- Place: the flat underside of a swivelling press frame, behind its neck.
- Job: hides and closes the joints between the two side plates and the block between them.
- Datum: neck axis, x to the front. The frame is 190 wide and ends at x = -176, where a tail begins.
- The neck is 80 across and fixed to the frame.
- The block has M5 threads at x = -30 and -120, y = ±66.
- A front cover ends at x = 12 on the same face.
- Below, a dial turns with the press, 72 mm lower.
- No load but its own weight and a push by hand. Oil and dust, indoors.
- 40 a year.

Since the face is flat and the frame behind it is solid, the cover can be a flat sheet without a single bend. It is 2 mm DC01, laser-cut and powder-coated.

It is as wide as the frame, 190, and runs from x = -176 to -3. So it ends level with the frame at the tail, and it stays 15 mm from the front cover, which means that either can come off alone. The front edge has a round notch of radius 42 about the neck's axis. That leaves 2 mm of air, and the cover can be taken off without touching the neck.

Four 5.5 mm holes match the M5 threads. The screws stand near the corners, the rear pair 56 mm from the rear edge, and so hold the sheet flat. The outer corners are rounded by 2 mm for the hands and for the coating.

The part in FreeCAD (millimetres):

```python
"""Belly cover."""

import FreeCAD as App
import Part
from FreeCAD import Vector

SHEET = 2
DOWN = Vector(0, 0, -1)
SIDES = (-1, 1)
CLEAR = {3: 3.4, 4: 4.5, 5: 5.5, 6: 6.6, 8: 9, 10: 11, 12: 13.5}  # ISO 273

NECK_D = 80
BODY_W = 190
REAR_X = -176
COVER_Y = 66
BELLY_END = -3
NECK_GAP = 2
BELLY_SCREW_X = (-30, -120)

BELLY_SCREWS = [(x, s * COVER_Y) for x in BELLY_SCREW_X for s in SIDES]

cover = Part.makeBox(BELLY_END - REAR_X, BODY_W, SHEET, Vector(REAR_X, -BODY_W / 2, -SHEET))
corners = [e for e in cover.Edges if e.BoundBox.ZLength > SHEET / 2]
cover = cover.makeFillet(2, corners)

neck = Part.makeCylinder(NECK_D / 2 + NECK_GAP, SHEET, Vector(0, 0, 0), DOWN)
screws = [Part.makeCylinder(CLEAR[5] / 2, SHEET, Vector(x, y, 0), DOWN) for x, y in BELLY_SCREWS]
cover = cover.cut([neck] + screws)

result = cover
Part.show(result)
```
